Sooner or later someone will lift a 12 kg power tool by its mains cord. This part clamps the cord inside the handle, so that the pull never reaches the terminals. One per tool, 1,000 a year.

Datum: the plane where the handle's halves meet, with the cord's axis lying in it.
- Cord: rubber-sheathed, Ø11.
- Behind the plane, the left half offers a narrow rib as a bed, 5.5 mm deep. Its edge is straight and 1.6 mm wide.
- Two posts end at the plane, 10 mm to either side of the cord, with pilot holes for 2.9 mm tapping screws.
- In front of the plane there are 10 mm of free height.
- Pull up to about 120 N along the cord. The sheath must not be cut.
- It touches a mains cord, so it should insulate.

The clamp should squeeze by a set amount, however hard the screws are turned. So its plate seats on the two posts, and its shape fixes the gap. The cord's own diameter still counts: a cord 0.3 mm thinner loses a quarter of the squeeze.

The plate is 26 x 7 mm and 3 mm thick, with Ø3.2 holes 20 mm apart. A block in the middle rises to 7.5 mm, within the 10 available. Across it runs a groove of the cord's own Ø11, set 1.2 mm toward the cord. Between groove and bed 9.8 mm remain for the 11 mm cord, so the rubber is pressed by 1.2 mm. The round groove spreads that over its side of the sheath, and 3.2 mm of plastic stands over its crown. On the other side the rib presses just as hard with an edge only 1.6 mm wide, so that is where the sheath could be cut.

I mould it in unfilled PA6: it insulates, and it is tough enough to bend a little before it breaks. Whether the squeeze holds 120 N, and whether the rib leaves the sheath whole, has to be tested on real cord, the thinnest and the thickest that the supplier delivers.

The part in build123d (millimetres):

```python
"""Cord grip."""

from math import cos, radians, sin
from build123d import *

CORD_D = 11
CORD_GRIP_PITCH = 20
CORD_SQUEEZE = 1.2


def polar(diameter, count, start=0):
    return [(diameter / 2 * cos(radians(start + 360 * k / count)), diameter / 2 * sin(radians(start + 360 * k / count))) for k in range(count)]


def boss(d, at, way, length, end_d=None, mode=Mode.ADD):
    plane = Plane(at, z_dir=way)
    add(Solid.make_cone(d / 2, end_d / 2, length, plane) if end_d else Solid.make_cylinder(d / 2, length, plane), mode=mode)


def drill(d, at, way, depth, end_d=None):
    boss(d, at, way, depth, end_d, Mode.SUBTRACT)


def holes(d, places, z0, z1):
    """Holes along z at places (x, y)."""
    add([Solid.make_cylinder(d / 2, z1 - z0, Plane((x, y, z0))) for x, y in places], mode=Mode.SUBTRACT)


def pad(size, radius, z0, z1, places=((0, 0),), mode=Mode.ADD, on=Plane.XY, draft=0):
    """Rounded rectangles at places (x, y), extruded from z0 to z1."""
    with BuildSketch(on.offset(z0)) as sketch:
        with Locations(*places):
            RectangleRounded(*size, radius)
    return extrude(sketch.sketch, z1 - z0, taper=draft, mode=mode)


with BuildPart() as part:
    pad((7, CORD_GRIP_PITCH + 6), 2, 0, 3)
    pad((7, CORD_D + 3), 0.5, 3, 7.5, draft=1)
    drill(CORD_D, (-4, 0, -CORD_SQUEEZE), (1, 0, 0), 8)
    holes(3.2, polar(CORD_GRIP_PITCH, 2, 90), 0, 3)

result = part.part
```
